A track idler wheel on a rubble-crossing robot needs its outer end closed, to keep bearing grease in and mud out. The datum is the outer face of the wheel's guide disc, which lies flush with the end of the hub. The hub's bore is 80 mm there. Six M8 threads in the wheel lie on a 113 mm circle, behind 9 mm holes in the 8 mm thick disc. Inside, a fixed axle ends in a 60 mm washer, 6 mm below the datum, and the hexagon head of an M12 bolt that stands 1.5 mm above it. Your part turns with the wheel; the bolt does not. Expect knocks from broken masonry, and pressure washing. 24 a year.

This is a turned S355 dish with a flange. The flange is 132 mm across and 5 thick, which just covers the M8 heads on their 113 mm circle. It is bedded in sealant on hub and disc, so no seal groove is needed.

The cavity is 64 mm wide and 18 deep. That leaves 16.5 mm over the standing bolt head, and the space holds spare grease. The raised part is 84 mm across, which keeps 8 mm between it and the screw heads.

As it is the outermost thing on the wheel, it has a 10 mm side wall and a 6 mm end, and its outer edge is rounded to 8 mm so that masonry slides off. Turning gives all of this from bar; the six 9 mm holes are drilled.

The model, in build123d:

```python
"""Idler cap. Bedded in sealant; it keeps the wheel's grease in."""

from math import radians, sin, tan
from build123d import *

IDLER_CIRCLE = 113
CUT = Mode.SUBTRACT


def corner(before, at, after, radius):
    """Start, middle and end of the arc that rounds a corner."""
    u, v = (before - at).normalized(), (after - at).normalized()
    half = radians(u.get_angle(v)) / 2
    back = radius / tan(half)
    return at + u * back, at + (u + v).normalized() * (radius / sin(half) - radius), at + v * back


def outline(points):
    """A face through (x, y) corners; (x, y, r) is a rounded one."""
    at = [Vector(p[0], p[1]) for p in points]
    arcs = [corner(at[k - 1], at[k], at[(k + 1) % len(at)], p[2]) if len(p) > 2 and p[2] else (at[k],) for k, p in enumerate(points)]
    edges = []
    for arc, following in zip(arcs, arcs[1:] + arcs[:1]):
        if len(arc) == 3:
            edges.append(Edge.make_three_point_arc(*arc))
        if (following[0] - arc[-1]).length > 1e-6:
            edges.append(Edge.make_line(arc[-1], following[0]))
    face = Face(Wire(edges))
    return face if face.normal_at().Z > 0 else -face


def profile(points, bevel=0.5):
    """Half section of a turned piece from (diameter, z) corners; square outside corners are chamfered."""
    at = [Vector(p[0] / 2, p[1]) for p in points]
    sense = sum(a.cross(b).Z for a, b in zip(at, at[1:] + at[:1]))
    corners = []
    for k, p in enumerate(points):
        u, v = (at[k - 1] - at[k]).normalized(), (at[(k + 1) % len(at)] - at[k]).normalized()
        if bevel and len(p) == 2 and p[0] and abs(u.dot(v)) < 1e-6 and v.cross(u).Z * sense > 0:
            corners += [tuple(at[k] + w * bevel)[:2] for w in (u, v)]
        else:
            corners.append((p[0] / 2, *p[1:]))
    return Plane.XZ * outline(corners)


def pierce(d, spots, depth=12):
    """Holes square to a face, at places whose z points out of it."""
    with Locations(*spots):
        Cylinder(d / 2, 2 * depth, mode=CUT)


def circle(d, count, at=Pos(), start=0):
    return [at * Rot(0, 0, start + 360 * k / count) * Pos(d / 2, 0) for k in range(count)]


with BuildPart() as cap:
    revolve(profile([(64, 0), (132, 0), (132, 5), (84, 5), (84, 24, 8), (0, 24), (0, 18), (64, 18)]), Axis.Z)
    pierce(9, circle(IDLER_CIRCLE, 6))

result = cap.part
```
